Please design the gear on a servo motor's shaft that drives an 80-tooth wheel of module 1.5, on 90 mm centres. It belongs to the twist axis of a robot's wrist.

From the motor's flange face, the wheel's teeth lie at 26 to 40 mm. The shaft is 22 mm in diameter, has a shoulder at 10 mm and ends at 58 mm, with an M8 thread in its end. Its key is 6 mm wide, 36 long and stands 3 mm proud. Motor and gear go in together through an 86 mm opening.

Peak torque is 15 N m and top speed 4,940 rpm, reversing all day in grease. The wheel is already cut thin for most of the backlash. Yearly need: 800.

Centre distance fixes the teeth: 2 × 90 / 1.5 − 80 = 40. The tip circle is then 63 mm and passes the 86 mm opening.

The teeth run from 25 to 41 mm, 1 mm past the wheel's on each side, so small errors in place cost no contact. At 15 N m the tooth force is 500 N and the root stress about 60 MPa. Wear from constant reversing matters more, so the gear is 16MnCr5, turned, broached, hobbed and carburised. The bore is ground after hardening, to run true at speed.

A 36 mm hub fills the shaft from its shoulder to 59 mm. It ends 1 mm beyond the shaft, so a washer and screw in the shaft's end pull the gear hard against the shoulder. Over the keyway's corners the hub keeps 3.5 mm of steel. The teeth are cut for only 0.05 mm of backlash.

CAD program (CadQuery, mm):

```python
"""Twist pinion."""

import math
import cadquery as cq

LEAD_IN = 0.5
SHAFT_SHOULDER = 10
BACKLASH = 0.05
MOTOR_X = 62
WHEEL_X = 88

# Gear
module, teeth, width = 1.5, 40, 16
pitch_d = module * teeth
tip_d = module * (teeth + 2)

# Motor shaft and its key
shaft, reach = 22, 58
key = (6, 6, reach - 22, 3)

hub = 36
teeth_z = WHEEL_X - 1 - MOTOR_X
end = max(teeth_z + width, reach + 1)


def polar(r, angle):
    return r * math.cos(math.radians(angle)), r * math.sin(math.radians(angle))


def flank(module, teeth, backlash=BACKLASH):
    """Three points on the involute side of a tooth gap that lies on the x axis, and the corner at its root."""
    pitch = module * teeth / 2
    base, root = pitch * math.cos(math.radians(20)), pitch - 1.25 * module

    def involute(r):
        return math.tan(math.acos(base / r)) - math.acos(base / r)

    def half(r):
        return math.degrees((math.pi * module / 2 + backlash) / (2 * pitch) + involute(max(r, base)) - involute(pitch))

    return [polar(r, half(r)) for r in (root, max(root, base), pitch, pitch + 1.15 * module)]


def tooth_gap(module, teeth, backlash=BACKLASH):
    root, low, mid, top = flank(module, teeth, backlash)
    other_root, other_low, other_mid, other_top = [(x, -y) for x, y in (root, low, mid, top)]
    return (
        cq.Workplane("XY", origin=(0, 0, teeth_z))
        .moveTo(*other_root)
        .lineTo(*other_low)
        .threePointArc(other_mid, other_top)
        .lineTo(*top)
        .threePointArc(mid, low)
        .lineTo(*root)
        .close()
        .extrude(width)
    )


def keyway_top(d, key):
    return d / 2 + key[1] - key[3] + 0.2


blank = (
    cq.Workplane("XY", origin=(0, 0, teeth_z))
    .circle(tip_d / 2)
    .extrude(width)
    .edges("%CIRCLE")
    .chamfer(LEAD_IN)
    .union(cq.Workplane("XY", origin=(0, 0, SHAFT_SHOULDER)).circle(hub / 2).extrude(end - SHAFT_SHOULDER))
    .cut(cq.Workplane("XY").circle(shaft / 2).extrude(end + 1))
    .faces("<Z or >Z")
    .edges()
    .chamfer(LEAD_IN)
)

keyway = cq.Workplane("XY", origin=(0, 0, SHAFT_SHOULDER)).box(
    keyway_top(shaft, key), key[0], end - SHAFT_SHOULDER, centered=(False, True, False)
)

gap = tooth_gap(module, teeth).val()
gaps = (
    cq.Workplane("XY")
    .polarArray(0, 180 / teeth, 360, teeth)
    .eachpoint(lambda loc: gap.moved(loc))
)

result = blank.cut(keyway).cut(gaps)
```
